Upright shaft on which a tug's drive unit swivels and also rides up and down on a spring. Heights in mm above the floor.

- Turns in two taper roller bearings 32010 (bore 50) at 213 to 233 and 237 to 257, set by an M50 × 1.5 nut and tab washer above them.
- Under the lower bearing, a loose spring seat from 197, with a recess 55.4 wide and 3 deep underneath, passes on the spring's push of up to 860 N.
- A bronze sleeve, bore 50, slides on the shaft. It spans 112 to 187 at mid-travel, moves 10 either way, and must be stopped at both ends. It turns with the shaft through an 8 × 7 key, 45 long.
- A stop arm and a gear, bore 45, sit at 270.5 to 286.5; the arm is clamped on, and its 6.7 mm key tab only sets its angle.
- Six cables pass through: two each of 10, 6 and 5 mm.
- Torque 96 N m; 650 N sideways at floor level.
- Gritty surroundings. 400 a year.

The cables decide the bore. 36 mm takes all six with a rubber liner, and leaves a 7 mm wall in a 50 mm shaft. C45 hollow bar saves most of the drilling.

The same 50 mm serves bearings and sleeve. Between them a 55 mm collar, 3 mm thick, does two jobs: the nut pulls the spring seat against the bearing with it, and it stops the sleeve at the top. A snap-ring groove just below 102 stops it at the bottom.

The lower part is induction-hardened and ground, because the sleeve works there among grit. A shallow groove under the collar lets the wheel run out. The long keyway is 4 mm deep, with 3 mm of wall behind it. One 7 mm keyway at the top serves both tab washer and arm.

At the lower bearing, 650 N × 0.223 m = 145 N m gives 16 N/mm².

The model, in OpenSCAD:

```openscad
// Swivel shaft. Hollow for the cables; above its collar it turns in the bearings, below it is the suspension's post, hardened and ground.

$fn = 96;

EDGE = 0.5;  // lead-in chamfer of turned pieces
KEY_W = 8;
KEY_H = 7;
KEY_SUNK = 4;
PIVOT_Z = 125;
BLOCK_H = 26;
BLOCK_Z = PIVOT_Z - BLOCK_H / 2;
POST_D = 50;
POST_BORE = 36;
POST_Z = 95;
BUMP = 10;
POST_KEY_L = 45;  // feather key DIN 6885 A 8 x 7, which turns the post with the drive box
POST_KEY_Z = 152.5;
SPRING_TOP = 197;
TAPER_T = 20;
CONE_Z = 213;
SHOULDER_T = 4;
CUP_Z = CONE_Z + TAPER_T;
TAB_Z = CUP_Z + SHOULDER_T + TAPER_T;
COLLAR_D = 55;
COLLAR_T = 3;
NECK_D = 45;
NECK_KEY_W = 7;
NECK_KEY_DEEP = 2;
ARM_Z = 270.5;
ARM_T = 12;
GEAR_T = 4;
GEAR_Z = ARM_Z + ARM_T;
SHAFT_TOP = GEAR_Z + GEAR_T + EDGE;

// The groove of the post's circlip, which bears on a face at CLIP_Z and lies below it.
CLIP_T = 2;
CLIP_GROOVE_D = 47;
CLIP_Z = BLOCK_Z - BUMP;

RUN_OUT_D = POST_D - 1;  // the grinding wheel's run-out
RUN_OUT_T = 3;

NECK_KEY_FLOOR = NECK_D / 2 - NECK_KEY_DEEP;
NECK_KEY_Z = TAB_Z - 2;

// The section of the turned piece: (radius, z), up the outside and down the bore.
module half_section() {
    collar_top = SPRING_TOP + COLLAR_T;
    clip_bottom = CLIP_Z - CLIP_T - 0.1;
    polygon([
        // post
        [POST_D / 2 - EDGE, POST_Z],
        [POST_D / 2, POST_Z + EDGE],
        [POST_D / 2, clip_bottom],
        [CLIP_GROOVE_D / 2, clip_bottom],
        [CLIP_GROOVE_D / 2, CLIP_Z],
        [POST_D / 2, CLIP_Z],
        [POST_D / 2, SPRING_TOP - RUN_OUT_T],
        [RUN_OUT_D / 2, SPRING_TOP - RUN_OUT_T],
        [RUN_OUT_D / 2, SPRING_TOP],
        // collar
        [COLLAR_D / 2 - EDGE, SPRING_TOP],
        [COLLAR_D / 2, SPRING_TOP + EDGE],
        [COLLAR_D / 2, collar_top - EDGE],
        [COLLAR_D / 2 - EDGE, collar_top],
        // bearing seat
        [POST_D / 2, collar_top],
        [POST_D / 2, ARM_Z - EDGE],
        [POST_D / 2 - EDGE, ARM_Z],
        // neck
        [NECK_D / 2, ARM_Z],
        [NECK_D / 2, SHAFT_TOP - EDGE],
        [NECK_D / 2 - EDGE, SHAFT_TOP],
        // bore
        [POST_BORE / 2 + EDGE, SHAFT_TOP],
        [POST_BORE / 2, SHAFT_TOP - EDGE],
        [POST_BORE / 2, POST_Z + EDGE],
        [POST_BORE / 2 + EDGE, POST_Z]
    ]);
}

// A round-ended keyway along z, its floor at x = floor_x and its end centres at z0 and z1.
module keyway(floor_x, width, z0, z1) {
    hull()
        for (z = [z0, z1])
            translate([floor_x, 0, z])
                rotate([0, 90, 0])
                    cylinder(d = width, h = KEY_H);
}

difference() {
    rotate_extrude()
        half_section();

    post_key_reach = (POST_KEY_L + 0.2 - KEY_W) / 2;
    keyway(POST_D / 2 - KEY_SUNK, KEY_W, POST_KEY_Z - post_key_reach, POST_KEY_Z + post_key_reach);

    // one keyway for the tab washer and the stop arm
    keyway(NECK_KEY_FLOOR, NECK_KEY_W, NECK_KEY_Z, SHAFT_TOP + NECK_KEY_W);
}
```
